- Closes the back of a servo motor, carries the floating rear bearing and supports the encoder and its cover.
- Datum: joint face with the housing, and axis; Z rearwards, Y up.
- Housing: 80 square, bore 73, M4 threads on an 84 circle, 32° from X and every 90°; corners cut back to 26.
- Bearing: 35 x 11, Z -11 to 0, free to slide but not to creep round. A wave washer 1.7 high presses behind it with 60 N. Radial load 147 N.
- Shaft behind the bearing: 12 across.
- Potted winding: ends at Z -7, hole 46. A phase plug and its socket, 11.6 wide, centred on X 3 at the top, reach back to Z -4.6.
- Encoder: round foot, centred on 26; three M2.5 screws on a 47 circle, from 30°.
- Cover: M3 screws at (21.3, 35.3) and every 90°; its flat gasket has a 68.2 bore.
- 100 °C, water jets; 20,000 a year.

With a deep boss, ribs and a notch, the shape suits die casting in A380, with every fit turned afterwards.

The bearing has to sit inside the winding's 46 mm hole, so the boss is about 42 mm across and reaches forward to Z -11. The seat is 35.01 mm, a sliding fit. A groove at its middle takes an O-ring that grips the outer ring against creep and still lets it move; about 2.4 mm of wall remains behind the groove. The seat runs on to Z 1.7 for the wave washer.

The register is 6.5 long with its own O-ring groove. A notch 15 wide and 2.4 deep in its tip passes the phase plug and stops short of that groove.

Behind, the plate is 4.5 thick. A 68 mm platform, 2 mm higher, centres the cover's gasket, and a 26 mm recess 1.5 deep centres the encoder. Bosses under the M2.5 holes lengthen their threads.

The model, in CadQuery:

```python
"""Rear shield."""

import math
import cadquery as cq

FRAME = 80
HALF = FRAME / 2
RELIEF, RELIEF_R, LOBE_R = 26, 6, 3  # corner reliefs, which clear the mounting bolts
TIE_PCD, TIE_ANGLE = 84, 32  # M4 screws of both shields
TIE_CLEAR = 4.3
COVER_SCREW = (21.3, 35.3)  # M3, in the other four lobes
COVER_SCREW_D = 3
STOCK = 0.5  # machining stock on the die castings
LEAD_IN = 0.5
FLANGE_T = 11
REGISTER_PLAY, REGISTER_WALL = 0.05, 3.2
RIB_T = 2.2
CORD_GROOVE_W = 2
CORD_GROOVE_DEPTH = 1.2
CORD_LAND = 1
HOUSING_L = 83
REAR_BORE = 73  # the housing's bore, which takes the register
WINDOW_X = 3
REAR_BEARING, REAR_BEARING_AT = (15, 35, 11, 21.4), 83  # 6202, floating
SEAT_PLAY = 0.01
WAVE = (29, 35.05, 0.5, 1.7)  # slit wave washer, which clings in its bore: bore, outside, sheet, working height
SHIELD_AT = FLANGE_T + HOUSING_L
SHIELD_T = 4.5
SHIELD_BOSS_D, SHIELD_FLOOR, SHIELD_HOLE = 42.5, 3.5, 16
SHIELD_REGISTER_L, REGISTER_NOTCH = 6.5, (15, 2.4)  # the notch passes the phase plug: wide, deep
CREEP_RING_AT = REAR_BEARING_AT + REAR_BEARING[2] / 2  # an O-ring in the seat lets the outer ring slide but not creep round
PLATFORM_D, PLATFORM_TOP = 68, 6.5  # centres the cover's gasket
PILOT_D, PILOT_DEPTH = 26, 1.5  # centres the encoder
ENCODER_PCD = 47
ENCODER_ANGLE = 30
ENCODER_SCREW_D = 2.5


def tan(degrees):
    return math.tan(math.radians(degrees))


def polar(r, degrees):
    return r * math.cos(math.radians(degrees)), r * math.sin(math.radians(degrees))


def turn(points, degrees):
    c, s = polar(1, degrees)
    return [(x * c - y * s, x * s + y * c, *r) for x, y, *r in points]


def around(points, count):
    return [p for k in range(count) for p in turn(points, k * 360 / count)]


def sketch(points):
    """A closed outline with its corner radii."""
    flat = cq.Sketch().polygon([p[:2] for p in [*points, points[0]]])
    for x, y, *radius in points:
        if radius:
            flat = flat.vertices(cq.selectors.NearestToPointSelector((x, y, 0))).fillet(radius[0]).reset()
    return flat


def section(points):
    """Half a section (radius, z), revolved about Z."""
    return cq.Workplane("XZ").placeSketch(sketch(points)).revolve(360, (0, 0, 0), (0, 1, 0))


def frame_outline(by=0):
    """The frame's outline with every side moved in by that much."""
    half, relief, lobe_r = HALF - by, RELIEF - by, LOBE_R - by
    return around([(half, relief, lobe_r), (relief, relief, RELIEF_R + by), (relief, half, lobe_r)], 4)


TIE_HOLES = around([polar(TIE_PCD / 2, TIE_ANGLE)], 4)
COVER_HOLES = around([COVER_SCREW], 4)
ENCODER_HOLES = around([polar(ENCODER_PCD / 2, ENCODER_ANGLE)], 3)


def register(bore, face, way, length):
    """A shield's register with its O-ring groove, from the joint face to its tip; way is its direction along Z."""
    r, z = (bore - REGISTER_PLAY) / 2, lambda depth: face + way * depth
    floor, far = bore / 2 - CORD_GROOVE_DEPTH, CORD_LAND + CORD_GROOVE_W
    return [(r, face), (r, z(CORD_LAND)), (floor, z(CORD_LAND)), (floor, z(far)), (r, z(far)), (r, z(length - LEAD_IN)), (r - LEAD_IN, z(length))]


REAR_SEAT_R, REAR_BOSS_END = (REAR_BEARING[1] + SEAT_PLAY) / 2, REAR_BEARING_AT - SHIELD_AT
WAVE_SEAT = REAR_BOSS_END + REAR_BEARING[2] + WAVE[3]
REAR_SEAT_PROFILE = [(REAR_SEAT_R + LEAD_IN, REAR_BOSS_END), (REAR_SEAT_R, REAR_BOSS_END + LEAD_IN), (REAR_SEAT_R, WAVE_SEAT), (SHIELD_HOLE / 2, WAVE_SEAT)]
SHIELD_REGISTER = register(REAR_BORE, 0, -1, SHIELD_REGISTER_L)
CREEP_GROOVE = (REAR_SEAT_R + CORD_GROOVE_DEPTH, CREEP_RING_AT - SHIELD_AT - CORD_GROOVE_W / 2)  # radius of its floor, front wall
PLATFORM_PROFILE = [(PLATFORM_D / 2 - LEAD_IN, PLATFORM_TOP), (PLATFORM_D / 2, PLATFORM_TOP - LEAD_IN), (PLATFORM_D / 2, SHIELD_T)]
PILOT_PROFILE = [(PILOT_D / 2 + 0.3, PLATFORM_TOP), (PILOT_D / 2, PLATFORM_TOP - 0.3), (PILOT_D / 2, PLATFORM_TOP - PILOT_DEPTH), (SHIELD_HOLE / 2, PLATFORM_TOP - PILOT_DEPTH)]


def rear_shield_casting():
    boss, outer, inner, top = SHIELD_BOSS_D / 2, REAR_BORE / 2, REAR_BORE / 2 - REGISTER_WALL, PLATFORM_TOP + STOCK
    tip, (notch_w, notch_depth) = -SHIELD_REGISTER_L, REGISTER_NOTCH
    casting = (
        cq.Workplane("XY")
        .placeSketch(
            sketch(frame_outline()).moved(cq.Location(cq.Vector(0, 0, -STOCK))),
            sketch(frame_outline((SHIELD_T + 2 * STOCK) * tan(2))).moved(cq.Location(cq.Vector(0, 0, SHIELD_T + STOCK))),
        )
        .loft(ruled=True)
    )
    casting = casting.union(section([(0, tip), (outer + 0.25, tip), (outer + STOCK, -STOCK), (PLATFORM_D / 2 + STOCK, SHIELD_T + STOCK), (PLATFORM_D / 2 + 0.35, top), (0, top)]))
    casting = casting.cut(section([(inner, tip), (inner - 0.4, SHIELD_FLOOR - 3, 1.5), (inner - 3.3, SHIELD_FLOOR, 1.5), (boss + 0.4, SHIELD_FLOOR, 1.5), (boss - 0.1, tip)]))
    casting = casting.union(section([(0, tip), (boss - 0.1, tip), (boss - 0.3, REAR_BOSS_END), (0, REAR_BOSS_END)]))
    notch = [(-notch_w / 2 - 1, tip - 1), (notch_w / 2 + 1, tip - 1), (notch_w / 2, tip + notch_depth, 1), (-notch_w / 2, tip + notch_depth, 1)]
    casting = casting.cut(cq.Workplane("XZ", origin=(WINDOW_X, HALF, 0)).placeSketch(sketch(notch)).extrude(HALF / 3))

    # ribs, and bosses for the encoder screws
    root = cq.Workplane("XY", origin=(0, 0, SHIELD_FLOOR + 0.5))
    ribs = root.polarArray((boss + inner) / 2, ENCODER_ANGLE, 360, 6).rect(inner - boss + 1, RIB_T + 0.4).extrude(-5, taper=3)
    bosses = (
        cq.Workplane("XY", origin=(0, 0, SHIELD_FLOOR + 0.5))
        .pushPoints(ENCODER_HOLES)
        .circle(ENCODER_SCREW_D + 0.7)
        .extrude(-5, taper=3)
    )
    casting = casting.union(ribs).union(bosses)

    floor, recess = WAVE_SEAT - STOCK, PLATFORM_TOP - PILOT_DEPTH + STOCK
    return casting.cut(section([(0, REAR_BOSS_END), (REAR_SEAT_R - 0.3, REAR_BOSS_END), (REAR_SEAT_R - 0.8, floor, 0.8), (SHIELD_HOLE / 2 - 0.3, floor), (SHIELD_HOLE / 2 - 0.5, SHIELD_FLOOR),
                                (SHIELD_HOLE / 2 - 0.3, recess), (PILOT_D / 2 - 0.6, recess), (PILOT_D / 2 - 0.4, top), (0, top)]))


below, above = REAR_BOSS_END - 1, PLATFORM_TOP + 1
shield = (
    rear_shield_casting()
    .cut(section([(0, above), (FRAME, above), (FRAME, SHIELD_T), *PLATFORM_PROFILE[::-1], *PILOT_PROFILE, *REAR_SEAT_PROFILE[::-1], (0, REAR_BOSS_END)]))
    .cut(section([(FRAME, 0), *SHIELD_REGISTER, (SHIELD_REGISTER[-1][0], below), (FRAME, below)]))
    .cut(cq.Workplane("XY", origin=(0, 0, CREEP_GROOVE[1])).circle(CREEP_GROOVE[0]).extrude(CORD_GROOVE_W))
    .copyWorkplane(cq.Workplane("XY", origin=(0, 0, above)))
    .pushPoints(TIE_HOLES)
    .hole(TIE_CLEAR)
    .pushPoints(COVER_HOLES)
    .hole(COVER_SCREW_D)
    .pushPoints(ENCODER_HOLES)
    .hole(ENCODER_SCREW_D)
)

result = shield
```
